A disposable tip takes up 1 to 300 µL on a hand pipette and waits upright in a rack until used.

- Nozzle: 4.75 mm at its end, widening 0.07 mm per mm; it seats 7 mm below the tip's top edge. Seal at 15 N or less. A sleeve ejects the tip by that edge, at 25 N or less.
- Rack: a flat deck with a 4.9 mm hole, neighbours 9 mm away. From the deck's top there is 37.5 mm of room below and 25 mm above.
- Push: up to 67 N down for a second; it must not jam in the hole.
- Hold 300 µL below the nozzle; show 10, 50, 100 and 200 µL within 5%, at least 7 mm apart.
- Reach 45 mm below the nozzle.
- Sample faces clean, without ink or glue; 121 °C steam.
- 48 million a year.

At 48 million a year every feature has to come straight from the mould, so the tip is injection moulded in clear medical PP, and its outside only widens away from the point. Small steps at 10.5, 23.2 and 31.6 mm and the collar's end at 41.5 mm are the marks; the bore under them holds 9.9, 50.4, 100.5 and 204.9 µL.

The tip is 59 mm long, which gives 52 mm of reach. Six fins end square 35.5 mm from the point, on a 5.8 mm circle. They stand on 2.7 mm² of deck, 25 MPa at 67 N, and cannot wedge. The 4.7 mm cone below them passes the hole.

In the socket only a 4.76 mm ring and three pads touch the nozzle, as a full-length fit would need far more push. The ring has 0.04 mm of press at the seat and, like the pads, is low enough to strip off the core. A ledge 8 mm down stops a hard push.

The model, in build123d:

```python
"""Tip, point down: heights run up from the point at z = 0, the socket's depths run down from the top edge."""

from build123d import *

TIP_LENGTH = 59
COLLAR_Z, ROOT_Z, FIN_Z = 41.5, 39.5, 35.5  # the smooth collar runs flush into fins, whose square ends stand on the deck
RIM_D, ROOT_D, CONE_D = 7.3, 5, 4.7  # at the rim, between the fins, and under them
FINS, FIN_WIDTH, FIN_END_D = 6, 1.2, 5.8
POINT_D, BEVEL_D, BEVEL_Z = 1.1, 1.5, 2.5
ORIFICE_D = 0.5
MARK_STEP = 0.25  # at each graduation the outside widens by this, over the same height
MARKS = [  # height, outside and bore; the bores give the volumes
    (10.5, 2.2, 1.6),  # 10 microlitres
    (23.2, 3.3, 2.4),  # 50
    (31.6, 4.2, 3.1),  # 100
    (COLLAR_Z, 6.2, 4.2),  # 200, at the collar's end
]
SOCKET_D, SOCKET_TAPER = 5.2, 0.07  # the bore that fits the nozzle: its width at the top edge, and how much it narrows per mm of depth
FLARE_D, FLARE_DEPTH = 5.9, 1.5  # leads the nozzle in
RELIEF = 0.2  # the wall stands back by this across, so that only ring and pads touch the nozzle
RING_DEPTH, RING_R = 6.3, 0.4  # sealing ring: its crest has the bore that fits the nozzle, with 0.04 of press
PADS, PAD_DEPTH, PAD_CIRCLE, PAD_R = 3, 2, 5, 0.5  # they steady the nozzle against side loads
SEAT_DEPTH = 7  # where the nozzle's end seats
STOP_DEPTH, STOP_D = SEAT_DEPTH + 1, 4.5  # a ledge ends a hard push; it lies past the seat, so that a wide ring still seals first
DRAFT = 1


def half_section(*points):
    """Half of a round piece's section, from (diameter, height) points."""
    with BuildSketch(Plane.XZ) as section:
        Polygon(*[(d / 2, z) for d, z in points], align=None)
    return section.sketch


def tip_bore():
    socket = [(SOCKET_D + RELIEF - SOCKET_TAPER * depth, TIP_LENGTH - depth) for depth in (STOP_DEPTH, FLARE_DEPTH)]
    cone = [(ORIFICE_D, 0), *[(d, z) for z, _, d in MARKS], (STOP_D, TIP_LENGTH - STOP_DEPTH)]
    with BuildPart() as bore:
        revolve(half_section((0, 0), *cone, *socket, (FLARE_D, TIP_LENGTH), (0, TIP_LENGTH)))
        with Locations((0, 0, TIP_LENGTH - RING_DEPTH)):
            Torus((SOCKET_D - SOCKET_TAPER * RING_DEPTH) / 2 + RING_R, RING_R, mode=Mode.SUBTRACT)
        with Locations((0, 0, TIP_LENGTH - PAD_DEPTH)), PolarLocations(PAD_CIRCLE / 2 + PAD_R, PADS, start_angle=30):
            Sphere(PAD_R, mode=Mode.SUBTRACT)
    return bore.part


graduations = [(d + step, z + step) for z, d, _ in MARKS[:-1] for step in (0, MARK_STEP)]
collar_end = (MARKS[-1][1], COLLAR_Z)
collar = [(CONE_D, FIN_Z), (ROOT_D, ROOT_Z), collar_end, (RIM_D, TIP_LENGTH)]
with BuildPart() as tip:
    with BuildSketch(Plane.XY.offset(COLLAR_Z)):
        with PolarLocations(0, FINS // 2, angular_range=180):
            Rectangle(RIM_D, FIN_WIDTH)
    extrude(amount=FIN_Z - COLLAR_Z, taper=DRAFT)
    revolve(half_section((0, FIN_Z), (FIN_END_D, FIN_Z), collar_end, (0, COLLAR_Z)), mode=Mode.INTERSECT)
    revolve(half_section((0, 0), (POINT_D, 0), (BEVEL_D, BEVEL_Z), *graduations, *collar, (0, TIP_LENGTH)))
    add(tip_bore(), mode=Mode.SUBTRACT)

result = tip.part
```
